- Sits inside the end of a saw's tubular front handle, where two bolts clamp the tube to a bracket.
- Datum: the tube's end, distances along its axis.
- Tube: stainless steel, 20 mm outside, 17 mm inside, straight well beyond the clamped length.
- Two M5 bolts cross the tube's axis at 9 mm and 26 mm, in 5.5 mm holes.
- Each is tightened to 4 N m, about 4,000 N of clamping force, which must not flatten the tube.
- It slides in by hand before the bolts go through.
- Water can get into the tube.
- 3,000 a year.

The bolts squeeze a wall of only 1.5 mm, so the tube needs something solid behind it. The plug is a full bar of 6061-T6, 16.8 mm across. It slides into the 17 mm bore, and the tube can close by only 0.2 mm before it rests on the plug.

It is 36 mm long, starting flush with the tube's end. That leaves 6 mm of metal outside the first hole and 7 mm beyond the second, so both bolts are backed on all sides.

The 5.5 mm cross holes match those in the tube and are drilled in a jig, as their spacing has to agree. The inner end has a 1 mm chamfer to start it in the bore. Turning from bar needs no tool of its own. The aluminium is left bare. In a wet stainless tube it corrodes first, but so thick a piece has metal to spare.

The model, in FreeCAD:

```python
"""Handle plug."""

import FreeCAD as App
import Part
from FreeCAD import Vector

HANDLE_D = 20
HANDLE_WALL = 1.5
HANDLE_BOLTS = (9, 26)

PLUG_D, PLUG_L = HANDLE_D - 2 * HANDLE_WALL - 0.2, 36

plug_holes = [
    Part.makeCylinder(5.5 / 2, PLUG_D / 2 + 1, Vector(0, 0, z), Vector(side, 0, 0))
    for z in HANDLE_BOLTS
    for side in (1, -1)
]

plug = Part.makeCylinder(PLUG_D / 2, PLUG_L)
top_edges = [e for e in plug.Edges if e.BoundBox.ZMin > PLUG_L - 0.1]
plug = plug.makeChamfer(1, top_edges)
plug = plug.cut(plug_holes)

result = plug
Part.show(result)
```
